- Soft stop at the top of a sprung wheel's travel on a robot base.
- Sits round a 10 mm post, directly under a flat bracket, and must stay up there by itself.
- The wheel's carrier rises toward it. At mid travel the carrier's top is 45 mm below the bracket, and contact should come after 10 mm of rise.
- The carrier's top has a 19 mm bore round the post, with a ball bush sunk in it that must not be hit.
- Two stops share a hard knock of about 1,370 N. Cables touch the body if the carrier goes 7 mm past first contact.
- Free room: 15 mm round the post's axis.
- 1,600 a year.

A stop that gives a few millimetres, but never 7, calls for firm rubber: natural rubber tube of 80 Shore A, simply cut to length. At this number a mould would buy nothing, as the shape is a plain ring.

Length follows from the travel: 45 − 10 = 35 mm. The 9 mm bore is stretched over the 10 mm post, so the sleeve grips and stays under the bracket without glue. Its outside is 24 mm, which reaches 2.5 mm past the 19 mm bore all round, so it lands on the carrier and not on the bush.

Each sleeve takes 685 N on 389 mm², or 1.8 MPa, and about 4.5 MPa where it lands on the rim of the bore. I expect about 5 mm of squeeze, 14% of the length. That leaves 2 mm before the cables touch; a softer grade would use it up. The squeeze is to be tested.

The part in FreeCAD (millimetres):

```python
"""Bump sleeve."""

import FreeCAD as App
import Part
from FreeCAD import Vector

TYRE_D = 144
AXLE_Z = TYRE_D / 2
TRAVEL = 10  # each way
HAT_T = 4
HAT_Z1 = 170
CARRIER, CARRIER_DROP = (28, 90, 66), 17  # it reaches so far under the axle
CARRIER_RISE = CARRIER[2] - CARRIER_DROP
RUBBER_D, RUBBER_BORE = 24, 9  # stretched onto the post; the sleeves are 80 Shore A, which keeps the motor leads off the base
POST_Z1 = HAT_Z1 - HAT_T
SLEEVE_L = POST_Z1 - AXLE_Z - CARRIER_RISE - TRAVEL


def rod(d, z0, z1):
    return Part.makeCylinder(d / 2, abs(z1 - z0), Vector(0, 0, min(z0, z1)))


bore = RUBBER_BORE
d = RUBBER_D
length = SLEEVE_L

tube = rod(d, 0, length).cut(rod(bore, 0, length))

result = tube
Part.show(result)
```
